We need the lower half of a drone's folding arm, which is also its landing leg. Datum: floor under the rotor axis, x outward, y to the nose, z up, in mm.

The upper half meets it at z 25, with 2.3 x 0.6 spigots and 1.0 pilot holes at (-7.5, ±4.15). Between them lies a 7.0 motor on the x axis, from x -8.8 to -28.8, which mustn't turn. Its two 0.8 leads run back at y -1.5, one above the other across z 25, and out through the arm's root. A bush, 4.0 x 2, has its top at z 21.6. The rotor shaft ends at z 19.0, and must be backed from below while a part is pressed on its top.

The arm turns about a 4.2 post at (-32.8, 1.6), over a shelf at z 19.8. A sprung 3 mm ball in the shelf pushes up with 10 N. Seen from the arm it is at (-35.9, -1.9) open and (-28.9, -1.1) folded, and must hold both positions. Folded, the pod rests on a wall 8.2 from the rotor axis. Open, a body step at y -3, x -41.1 to -39.9, up to z 23.8, can take a forward push of 12 N at the rotor. Landings put 12 N under the leg. 100,000 a year.

Leg, motor bed and hinge go into one ABS moulding with 1.1 mm walls. The leg tapers from 6.4 to 4.2 mm and is cored out, so that it doesn't sink. A 1.9 mm hole in its sole lets a press pin reach the shaft.

Saddle ribs grip the motor. As warm ABS relaxes, that grip fades, so a bed with 0.2 mm of room takes silicone adhesive and keeps the can from turning.

Under the root are two 45° dimples, 3 mm wide. Each lies 0.3 mm past the ball's place, so the ball keeps pressing the arm onto its stop: 10 N x 4.7 mm = 47 mN m.

A heel reaches back from the root to the body's step, 7.7 mm behind the post's axis. A 12 N push at 32.8 mm, with the ball's 47 mN m, puts at most 57 N on it, over nearly 4 mm of height. Screw heads sit in holes 2.1 mm deep, out of the way.

The part in build123d (millimetres):

```python
"""Front right lower arm."""

import math
from functools import cache
from build123d import *

WALL, RIB, INSIDE_R = 1.1, 0.9, 0.4
DRAFT, SKIN_DRAFT, RIB_DRAFT = 1, 2, 0.6
SHELF = 19.8
WAIST = 18.2
ARM_SCREW = (1.2, 6, 1.0, 1.4)
SIDES = (1, -1)
ROTOR = {"front": (56.3, 52), "rear": (55.8, -50.5)}
SWEEP = {"front": 13, "rear": -9.5}
HINGE = {"front": (24, 46.2), "rear": (20, -41)}
SEAM, ARM_HALF = 25, 5.1
ARM_SIDE, ARM_EDGE, POD_R = 4.7, 0.6, 8.2
BEAM = {"front": [(0, ARM_SIDE, 0), (-31.2, ARM_SIDE, 1), (-32.6, 6.2, 2), (-37, 4, 3.6), (-39.4, -ARM_SIDE, 2.8), (0, -ARM_SIDE, 0)],
        "rear": [(0, ARM_SIDE, 0), (-28.5, ARM_SIDE, 12), (-35.6, 8.8, 3.5), (-41.8, 6.3, 4), (-41.2, -3.2, 3.2), (-28.5, -ARM_SIDE, 20), (0, -ARM_SIDE, 0)]}
BULGE, BULGE_R, NIB_ANGLE, NIB = (-7.5, 4.15), 2.35, {"front": 11, "rear": -19}, (0.5, 1.6)
FOOT_D, FOOT_TIP, FOOT_ROOM, FOOT_SOLE, ANVIL_HOLE = 6.4, 4.2, 3, 2, 1.9
SADDLE_CRUSH, MOTOR_PLAY, BACK_SADDLE_X = 0.08, 0.2, -27.1
GLUE_BED_X, GLUE_BED, GLUE_GAP = -21.4, 2.4, 0.2
SADDLE_XS, SPIGOT, HEAD_SEAT, HEAD_HOLE = (-11, -15.7), (2.3, 0.6), 22, 2.4
POST_D = 4.2
HINGE_PLAY = 0.2
COLLAR = (6.5, 1.2)
LEAD_Y, LEAD_WINDOW = {"front": -1.5, "rear": 1.4}, (3, 1.2)
DETENT_R = 4.7
DETENT_HEADING = {"front": -118, "rear": -14}
DIMPLE, DIMPLE_PAST = (3, 0.8), 0.3  # a cone of 45 degrees; the arm meets its stop this far before the ball is home
HEEL = [(-37, -3, 0), (-41, -3, 0.2), (-41, -1.2, 0.6), (-37, 0, 0)]  # on a front arm's root, under its leads
HEEL_TOP = SEAM - LEAD_WINDOW[1]
MOTOR_D = 7
MOTOR_L = 20
MOTOR_X = -8.8
BUSH = (1.5, 4, 2)  # ISO 2795
BUSH_ZS = (19.6, 28.2)
BUSH_CRUSH = 0.08


def tan(degrees):
    return math.tan(math.radians(degrees))


def turned(point, degrees, about=(0, 0)):
    c, s = math.cos(math.radians(degrees)), math.sin(math.radians(degrees))
    x, y = point[0] - about[0], point[1] - about[1]
    return (about[0] + c * x - s * y, about[1] + s * x + c * y)


def box(x0, x1, y0, y1, r=0):
    return [(x0, y0, r), (x1, y0, r), (x1, y1, r), (x0, y1, r)]


def centred(w, h, r=0, at=(0, 0)):
    return box(at[0] - w / 2, at[0] + w / 2, at[1] - h / 2, at[1] + h / 2, r)


def turns(corners):
    """Each corner with its radius and the directions of the sides that come and go."""
    points = [Vector(c[0], c[1]) for c in corners]
    return [(b, c[2], (b - a).normalized(), (d - b).normalized()) for a, b, d, c in zip(points[-1:] + points, points, points[1:] + points[:1], corners)]


def inset(corners, by):
    """The outline moved inward."""
    hand = math.copysign(1, sum(a[0] * b[1] - a[1] * b[0] for a, b in zip(corners, corners[1:] + corners[:1])))
    moved = []
    for point, r, come, go in turns(corners):
        point += Vector(0, 0, hand).cross(come + go) * by / (1 + come.dot(go))
        moved.append((point.X, point.Y, r and max(r - by * math.copysign(1, hand * come.cross(go).Z), 0.15)))
    return moved


def outline(corners, plane=Plane.XY):
    """A sketch of straight sides and rounded corners."""
    runs = []
    for point, r, come, go in turns(corners):
        half = math.acos(come.dot(go)) / 2
        runs.append((point - come * r * math.tan(half), point + (go - come).normalized() * r * (1 / math.cos(half) - 1), point + go * r * math.tan(half)))
    with BuildSketch(plane) as sketch:
        with BuildLine():
            for (start, middle, end), after in zip(runs, runs[1:] + runs[:1]):
                if start != end:
                    ThreePointArc(start, middle, end)
                Line(end, after[0])
        make_face()
    return sketch.sketch


def prism(corners, z0, z1, draft=DRAFT, mode=Mode.ADD, plane=Plane.XY):
    """A drafted pad or pocket: the outline lies at z0 and narrows toward z1."""
    loft([outline(corners, plane.offset(z0)), outline(inset(corners, abs(z1 - z0) * tan(draft)), plane.offset(z1))], ruled=True, mode=mode)


def boss(places, d, z0, z1, draft=RIB_DRAFT, mode=Mode.ADD):
    """Drafted bosses or cored holes: d across at z0, narrowing toward z1."""
    radii = (d / 2, d / 2 - abs(z1 - z0) * tan(draft))[::1 if z1 > z0 else -1]
    with Locations(*[(x, y, (z0 + z1) / 2) for x, y in places]):
        if draft:
            Cone(*radii, abs(z1 - z0), mode=mode)
        else:
            Cylinder(d / 2, abs(z1 - z0), mode=mode)


def hole(places, d, z0, z1, draft=0):
    boss(places, d, z0, z1, draft, Mode.SUBTRACT)


def pocket(corners, z0, z1, draft=DRAFT, plane=Plane.XY):
    prism(corners, z0, z1, draft, Mode.SUBTRACT, plane)


def turn(profile, mode=Mode.ADD):
    """Revolves a list of (radius, z) or (radius, z, corner radius) about Z."""
    revolve(outline([(*p, 0)[:3] for p in profile], Plane.XZ), Axis.Z, mode=mode)


def edges_at(part, z):
    return [e for e in part.edges() if all(abs((e @ t).Z - z) < 1e-4 for t in (0, 0.3, 1))]


def in_arm(end, point):
    """A point of the product, in the right arm's frame."""
    return turned((point[0] - ROTOR[end][0], point[1] - ROTOR[end][1]), -SWEEP[end])


def fold_angle(end):
    """How far the right arm turns until its pod meets the waist."""
    x, y = ROTOR[end][0] - HINGE[end][0], ROTOR[end][1] - HINGE[end][1]
    folded = math.acos((WAIST - (SEAM - SHELF) * tan(DRAFT) + POD_R - HINGE[end][0]) / math.hypot(x, y))
    return math.degrees(math.copysign(folded, -y) - math.atan2(y, x))


def ball_place(end, degrees=0):
    """The right arm's detent ball, or a point so many degrees on about the hinge."""
    return turned((HINGE[end][0] + DETENT_R, HINGE[end][1]), DETENT_HEADING[end] + degrees, HINGE[end])


def dimple_places(end):
    """In the right arm's frame: open and folded."""
    past = math.copysign(math.degrees(DIMPLE_PAST / DETENT_R), fold_angle(end))
    return [in_arm(end, ball_place(end, degrees)) for degrees in (past, -fold_angle(end) - past)]


BULGES = [(BULGE[0], side * BULGE[1]) for side in SIDES]
MOTOR_PLANE = Plane((MOTOR_X, 0, SEAM), x_dir=(0, 1, 0), z_dir=(1, 0, 0))


def arm_skin(end, way):
    """The outside of a right arm's upper (1) or lower (-1) half."""
    with BuildSketch() as plan:
        add(outline(BEAM[end]))
        Circle(POD_R)
        with Locations(*BULGES):
            Circle(BULGE_R)
        fillet([v for v in plan.vertices() if -12 < v.X < -4], 1)
    with BuildPart() as part:
        face = plan.sketch.face().moved(Location((0, 0, SEAM)))
        extrude(face if way > 0 else -face, ARM_HALF, taper=SKIN_DRAFT)
        fillet(edges_at(part, SEAM + way * ARM_HALF), ARM_EDGE)
        prism([(*turned(c, NIB_ANGLE[end]), 0.2) for c in box(POD_R - 0.8, POD_R + NIB[0], -NIB[1] / 2, NIB[1] / 2)], SEAM, SEAM + way * 3, SKIN_DRAFT)
    return part.part


def arm_room(end, way):
    """The inside of that half, round its screw bosses, motor saddles and hinge collar."""
    floor = SEAM + way * (ARM_HALF - WALL)
    with BuildPart() as part:
        prism(inset(BEAM[end], WALL), SEAM, floor)
        boss([(0, 0)], 2 * (POD_R - WALL), SEAM, floor, DRAFT)
        fillet(edges_at(part, floor), INSIDE_R)
        hole(BULGES, HEAD_HOLE + 2 * RIB + 0.1, floor, SEAM, RIB_DRAFT)
        for x in SADDLE_XS:
            pocket(centred(RIB, 4 * ARM_SIDE, at=(x, 0)), floor, SEAM + way, 0)
        if way > 0:  # the motor's back stop, and a last saddle that braces the wall where the open arm meets the body
            back = MOTOR_X - MOTOR_L - MOTOR_PLAY
            pocket(box(back - WALL, back, -2 * ARM_SIDE, 2 * ARM_SIDE), floor, floor - 1.6, 0)
            pocket(box(back, back + 2 * WALL, -2 * ARM_SIDE, 2 * ARM_SIDE), floor, SEAM + 0.8, 0)
        else:  # the saddle under that one, and a bed for the silicone adhesive that keeps the can from turning
            pocket(centred(RIB, 4 * ARM_SIDE, at=(BACK_SADDLE_X, 0)), floor, SEAM + way, 0)
            pocket(centred(GLUE_BED, 4 * ARM_SIDE, at=(GLUE_BED_X, 0)), floor, SEAM + 2 * way, 0)
            with BuildSketch(MOTOR_PLANE.offset(GLUE_BED_X - MOTOR_X)):
                Circle(MOTOR_D / 2 + GLUE_GAP)
                with Locations((0, MOTOR_D / 2 - 1.5)):
                    Rectangle(2 * MOTOR_D, MOTOR_D, mode=Mode.SUBTRACT)
            extrude(amount=GLUE_BED / 2, both=True)
        hole([in_arm(end, HINGE[end])], COLLAR[0], floor, floor - way * COLLAR[1])
        with BuildSketch(MOTOR_PLANE):
            Circle((MOTOR_D - SADDLE_CRUSH) / 2)
        extrude(amount=-MOTOR_L - MOTOR_PLAY)
    return part.part


def bush_seat(mouth, way):
    """Eight flats that the bush crushes, behind a lead-in."""
    with BuildSketch(Plane.XY.offset(mouth)) as sketch:
        RegularPolygon((BUSH[1] - BUSH_CRUSH) / 2, 8, major_radius=False)
    extrude(sketch.sketch, way * BUSH[2], mode=Mode.SUBTRACT)
    hole([(0, 0)], BUSH[1] + 0.4, mouth, mouth + way * 0.3, 45)


def lead_window(end):
    x = in_arm(end, HINGE[end])[0]
    return box(x - 9, x - 1, LEAD_Y[end] - LEAD_WINDOW[0] / 2, LEAD_Y[end] + LEAD_WINDOW[0] / 2)


@cache
def lower_arm(end):
    """With its foot, the detent's two dimples and, in front, a heel."""
    under = SEAM - ARM_HALF
    with BuildPart() as part:
        add(arm_skin(end, -1))
        turn([(0, 0), (FOOT_TIP / 2, 0, 0.7), (FOOT_D / 2, under - 1), (FOOT_D / 2 + 1, under), (0, under)])
        if end == "front":
            prism(HEEL, HEEL_TOP, under, RIB_DRAFT)
        add(arm_room(end, -1), mode=Mode.SUBTRACT)
        top = BUSH_ZS[0] + BUSH[2]
        boss([(0, 0)], BUSH[1] + 2.3, under + WALL, top, DRAFT)
        bush_seat(top, -1)
        hole([(0, 0)], FOOT_ROOM, BUSH_ZS[0], FOOT_SOLE, DRAFT)
        hole([(0, 0)], ANVIL_HOLE, FOOT_SOLE, 0)  # a pin of the press backs the shaft through it while a part is pressed on the shaft's top
        hole(BULGES, HEAD_HOLE, under, HEAD_SEAT)
        hole(BULGES, ARM_SCREW[3], HEAD_SEAT, SEAM)
        hole(BULGES, SPIGOT[0] + 0.1, SEAM, SEAM - SPIGOT[1], 5)
        hole([in_arm(end, HINGE[end])], POST_D + HINGE_PLAY, SEAM, under)
        hole([in_arm(end, HINGE[end])], POST_D + HINGE_PLAY + 0.6, under, under + 0.35, 45)
        pocket(lead_window(end), SEAM, SEAM - LEAD_WINDOW[1], 0)
        hole(dimple_places(end), DIMPLE[0], under, under + DIMPLE[1], 45)
        hole(dimple_places(end), DIMPLE[0] - 2 * DIMPLE[1], under + DIMPLE[1], under + WALL)
    return part.part


result = lower_arm('front')
```
